This upright wall closes the front of a drone's cargo and battery bay and joins the nose to the frame. Datum: centreline (y) and ground (z), in mm.

- M3 frame screws: y ±207.5 at z 237.5 and 262.5; y ±387.5 at z 237.5.
- M3 nose rib screws: y ±60, z 212.5 and 237.5.
- M3 clinch nuts for the nose deck: y ±90 and ±175, z 257.
- 3 mm rivets from the battery trays: y ±268 and ±335, z 207. The tray floors' undersides are at z 198.
- 25 mm tubes pass at y ±400, z 250.
- Cable grommets for 14 mm holes: y −240, −180 and 240, z 292.
- The shell above follows z = 250 + 143 (1 − (y/376)²)^0.62. A bought seal for 1 mm sheet needs the edge 8 mm inside it.
- Each tray carries 4.2 kg, at up to 3 g, shared with other supports.
- Cooling air must pass. Mass matters. 60 a year.

The seal asks for 1 mm sheet, and frame, ribs, deck and trays all meet the wall flat, so one laser-cut blank of 5052-H32 does the job without a bend. All the holes come from the same cut, which keeps nose, trays and frame in line.

The upper edge follows the shell 8 mm inside it. The lower edge is straight at the tray floors' underside. The sides are cut back round the tubes with 1 mm of clearance.

Screw holes are 3.4 mm, rivet holes 3.1 and clinch holes 4.2. Three windows of 86 × 84 mm above and three slots of 98 × 36 below save mass and let air through. The slots leave 22 mm of sheet between them at y ±60, where the rib screws sit, and 11 mm along the lower edge. Window corners are rounded to 14 mm. The finished sheet is anodised.

CAD program (build123d, mm):

```python
"""Front bulkhead, drawn flat: x is the drone's y, from the centreline, and y its z, from the ground. The thickness runs aft from z = 0."""

import math
from bisect import bisect
from functools import cache
from itertools import accumulate
from build123d import *

RAIL_Y = 400
RAIL_Z = 250
TUBE_D = 25
CROSS_X = 185  # cross tubes ahead of and behind the bay
M3_CLEAR = 3.4
RIVET_HOLE = 3.1
CLINCH_HOLE = 4.2
BLOCK = 32
CORNER = 12.5  # screw holes in the corners of a block
CORNER_BLOCK_T = 12
SHEET = 1
PLATE_T = 1.5
BULKHEAD_X = CROSS_X + BLOCK / 2
SIDE_Y = 200
TRAY_Z = 198
TRAY_EDGE_Y = 358
LIP_RIVET_Z = TRAY_Z + 9
END_RIVETS_Y = (268, 335)
DECK_SCREWS_Y = (-175, -90, 90, 175)
RIB_Y = 60
RIB_SCREWS_Z = (237.5, 212.5)
GROMMET_HOLE = 14
GROMMET_Z, LINK_Y, TRUNK_Y = 292, 240, -180
FRONT_GROMMETS = [(y, GROMMET_Z) for y in (-LINK_Y, TRUNK_Y, LINK_Y)]
SEAM = 0.5
RIM_Z = RAIL_Z + BLOCK / 2
CANOPY_FOOT = 250
SEAM_X = BULKHEAD_X + SHEET + SEAM
CANOPY_ROWS = [(-432, 14, 258, 2), (-418, 42, 277, 2), (-390, 78, 300, 1.8), (-350, 138, 326, 1.6), (-300, 218, 353, 1.5),
               (-250, 300, 376, 1.5), (-204, 376, 393, 1.6), (-160, 391, 406, 1.85), (-80, 391, 424, 2.05), (10, 391, 437, 1.9),
               (110, 390, 440, 1.5), (SEAM_X, 383, 434, 1.2), (260, 376, 430, 1.1)]
EDGE_INSET = 8
UP = (0, 0, 1)
SIDES = (-1, 1)
CORNER_BLOCK_Y = SIDE_Y + PLATE_T + CORNER_BLOCK_T / 2
BULKHEAD_SCREWS = [(s * y, RAIL_Z + z) for s in SIDES for y, z in ((CORNER_BLOCK_Y, CORNER), (CORNER_BLOCK_Y, -CORNER), (RAIL_Y - CORNER, -CORNER))]
DECK_SCREW_Z = RIM_Z - 9
RIB_SCREWS = [(s * RIB_Y, z) for s in SIDES for z in RIB_SCREWS_Z]


def smooth(rows, count):
    """Rows at even steps, on curves that pass through the given ones and never overshoot them."""
    steps = [math.dist(a, b) for a, b in zip(rows, rows[1:])]
    rates = [[(v - u) / h for u, v in zip(a, b)] for a, b, h in zip(rows, rows[1:], steps)]
    inner = [[2 * p * q / (p + q) if p * q > 0 else 0 for p, q in zip(a, b)] for a, b in zip(rates, rates[1:])]
    slopes, run, out = [rates[0], *inner, rates[-1]], [0, *accumulate(steps)], []
    for i in range(count):
        s = run[-1] * i / (count - 1)
        k = min(bisect(run, s), len(steps)) - 1
        t, h = (s - run[k]) / steps[k], steps[k]
        out.append([(1 + 2 * t) * (1 - t) ** 2 * a + t * (1 - t) ** 2 * h * p + t * t * (3 - 2 * t) * b + t * t * (t - 1) * h * q
                    for a, b, p, q in zip(rows[k], rows[k + 1], slopes[k], slopes[k + 1])])
    return out


def arch(half, foot, crown, fullness, count=24):
    """Points (y, z) from +y over the crown to -y; fullness 1 gives a parabola and 2 an ellipse."""
    spread = [0.6 * math.cos(k * math.pi / count) + 0.4 * (1 - 2 * k / count) for k in range(count + 1)]
    return [(half * u, foot + (crown - foot) * max(1 - u * u, 0) ** (1 / fullness)) for u in spread]


def holes(points, d):
    with BuildSketch() as circles:
        with Locations(*points):
            Circle(d / 2)
    return circles.sketch


@cache
def canopy_line(x):
    """The canopy's outside (y, z) at x."""
    _, half, crown, fullness = min(smooth(CANOPY_ROWS, 2000), key=lambda row: abs(row[0] - x))
    return Edge.make_spline([Vector(p) for p in arch(half, CANOPY_FOOT, crown, fullness)])


def under_canopy(x, inset, foot):
    """The canopy's section (y, z) at x, drawn in from its outside and cut off at a height."""
    line = canopy_line(x)
    points = [line @ (k / 32) + (line % (k / 32)).rotate(Axis.Z, 90) * inset for k in range(33)]
    with BuildSketch() as section:
        with BuildLine():
            for k in range(0, 32, 2):
                ThreePointArc(points[k:k + 3])
            Line(points[-1], points[0])
        make_face()
        with Locations((0, foot)):
            Rectangle(2 * RAIL_Y, RAIL_Z, align=(Align.CENTER, Align.MAX), mode=Mode.SUBTRACT)
    return section.sketch


def bulkhead_outline(x):
    """The arch under the shell at x, the ends of both trays, and the screw and rivet holes."""
    edge = RAIL_Y - TUBE_D / 2 - 1
    side = [(TRAY_EDGE_Y, TRAY_Z), (RAIL_Y - CORNER + 5, RAIL_Z - BLOCK / 2 - 2), (RAIL_Y - CORNER + 5, RAIL_Z - CORNER + 1),
            (edge, RAIL_Z - 6), (edge - 22, RIM_Z - 2)]
    with BuildSketch() as outline:
        add(under_canopy(x, EDGE_INSET, RAIL_Z + 4))
        Polygon(*side, *[(-y, z) for y, z in side[::-1]], align=None)
        add(holes([(s * RAIL_Y, RAIL_Z) for s in SIDES], TUBE_D + 2), mode=Mode.SUBTRACT)
        add(holes(BULKHEAD_SCREWS, M3_CLEAR), mode=Mode.SUBTRACT)
        add(holes([(s * y, LIP_RIVET_Z) for s in SIDES for y in END_RIVETS_Y], RIVET_HOLE), mode=Mode.SUBTRACT)
    return outline.sketch


def front_bulkhead_blank():
    with BuildSketch() as blank:
        add(bulkhead_outline(-SEAM_X))
        add(holes([(y, DECK_SCREW_Z) for y in DECK_SCREWS_Y], CLINCH_HOLE), mode=Mode.SUBTRACT)
        add(holes(RIB_SCREWS, M3_CLEAR), mode=Mode.SUBTRACT)
        add(holes(FRONT_GROMMETS, GROMMET_HOLE), mode=Mode.SUBTRACT)
        with Locations((0, 322)), GridLocations(98, 0, 3, 1):  # lightening and cooling air
            RectangleRounded(86, 84, 14, mode=Mode.SUBTRACT)
        with Locations((0, 227)), GridLocations(2 * RIB_Y, 0, 3, 1):
            SlotOverall(98, 36, mode=Mode.SUBTRACT)
    return blank.sketch


with BuildPart() as bulkhead:
    extrude(front_bulkhead_blank(), amount=SHEET, dir=UP)

result = bulkhead.part
```
